Job: close the top of a removable guard over a pinion and the front half of the large gear that it drives. The guard slides off forward for greasing.

Datum: the large gear's axis, x toward the pinion; heights from the plate on which the guard stands.
- Guard wall, 3 mm steel sheet, up to 57 mm high. Its outer face runs through (0, ±320), (150, ±320) and (600, ±92), with folds of 6 mm outside radius.
- The guard's other half meets this one at x = 0.
- Gear and pinion teeth end 53 mm up. Above them a turning rim, 540 mm across, rises through the lid.
- A turning cover ring has its underside 62 mm up. A felt strip, 3 mm thick and 600 to 620 mm across, is glued to the lid and must be squeezed to 2 mm against the ring.

No load but the felt's. Dusty, greasy. 60 a year.

The heights settle the thickness. The lid lies on the wall at 57 mm, and the felt needs its seat at 60 mm to be squeezed to 2 mm under the ring. So it is 3 mm sheet, which leaves 4 mm above the teeth.

A flat blank in DC01, cut by laser, needs no tooling at 60 a year and is stitch-welded along the wall. Its outline follows the wall's outer face, and its corners have the folds' 6 mm radius, so nothing overhangs.

A half-round bite of 576 mm diameter lets the rim turn with 18 mm of clearance. It still leaves 12 mm of lid inside the felt's inner edge, so the whole strip is supported. At the seam the two legs are 32 mm wide.

The lid starts at x = 0.75, half of a 1.5 mm seam, so that this half slides away freely. Outer edges are dressed, since hands hold them during greasing.

The model, in CadQuery:

```python
"""Index nose lid, on the guard's front half. z = 0 is its underside, 57 mm above the plate on which the guard stands."""

import cadquery as cq


def about_x(half):
    """A half outline and its mirror image in the x axis."""
    return [*half, *[(x, -y) for x, y in reversed(half) if y]]


SHEET, SHEET_BEND = 3, 3
GUARD_SEAM = 1.5
INDEX_GUARD = dict(half=[(600, 0), (600, 92), (150, 320), (-130, 320), (-320, 135), (-320, 0)], opening=576, foot_end=605, split=0)


def guard_side(guard):
    """All that lies on the nose's side of the seam."""
    start = guard["split"] + GUARD_SEAM / 2
    return (
        cq.Workplane("XY", origin=(start, 0, 0))
        .rect(guard["foot_end"] - start, 2000, centered=(False, True))
        .extrude(SHEET)
    )


guard = INDEX_GUARD

result = (
    cq.Workplane("XY")
    .polyline(about_x(guard["half"][1:-1]))
    .close()
    .extrude(SHEET)
    .edges("|Z")
    .fillet(SHEET + SHEET_BEND)
    .intersect(guard_side(guard))
    .cut(cq.Workplane("XY").circle(guard["opening"] / 2).extrude(SHEET))
)
```
